This lever turns and locks the spindle of a tap changer. Radii run from the spindle's axis, heights from the 4.9 mm pin across its slit.

- **Spindle:** 15.9 mm diameter, with a 4.25 mm slit. The floor peaks at -11 mm, opposite the crown.
- **Crown, one side:** radius 34.9 to 40.1 mm. Five through slots, 16° apart, narrow from 4.9 to 4.3 mm at their floor, at -11 mm.
- **Screw cap:** inside radius 42.3 mm, thread radius 45 mm. Its central pad, at +10 mm, needs 1 mm of squeeze.

Pushed in, the lever locks in a slot; pulled out, it turns the spindle, staying on the pin. Turning takes 3.7 N m, with at most 80 N by hand. End stops see 10 N m. Between slots, it must keep the cap off its thread. It earths the spindle to the crown. It lives outdoors; make 5,000 a year.

A lever that fits under the cap is too short to turn by hand. At 83 mm long it reaches 41.5 mm, and 3.7 / 0.0415 is about 90 N. A slot therefore lets it slide out 32 mm, to 73.5 mm and 50 N. 

Between the crown's slots, a tooth holds the heel 47.5 mm out, beyond the cap's 45 mm thread radius.

At 10 N m the heel sees 136 N. The weakest section is beside the slot, where the lever leaves the spindle: 136 x 65.5 / (16.5 x 4² / 6) = 200 MPa. S355, 4 mm thick, carries this and slides in the 4.25 mm slit.

The 22 mm height squeezes the pad by 1 mm. The slot is 5.5 mm wide, 0.3 mm clear above and below the pin, so the lower edge rests on spindle and crown and bonds them.

One stroke blanks and slots the plate; tumbling and zinc plating follow.

CAD program (CadQuery, mm):

```python
"""Handle."""

import cadquery as cq

GUIDE_D = 4.9
GUIDE_SLOT = 5.5
HANDLE_L, HANDLE_W, HANDLE_T, LIFT = 83, 22, 4, 32

slot = (
    cq.Workplane("XZ")
    .center(LIFT / 2, 0)
    .slot2D(LIFT + GUIDE_D, GUIDE_SLOT)
    .extrude(HANDLE_T, both=True)
)

handle = (
    cq.Workplane("XZ")
    .box(HANDLE_L, HANDLE_W, HANDLE_T)
    .edges("|Y and <X")
    .fillet(5)
    .edges("|Y and >X")
    .fillet(3)
    .cut(slot)
)

result = handle
```
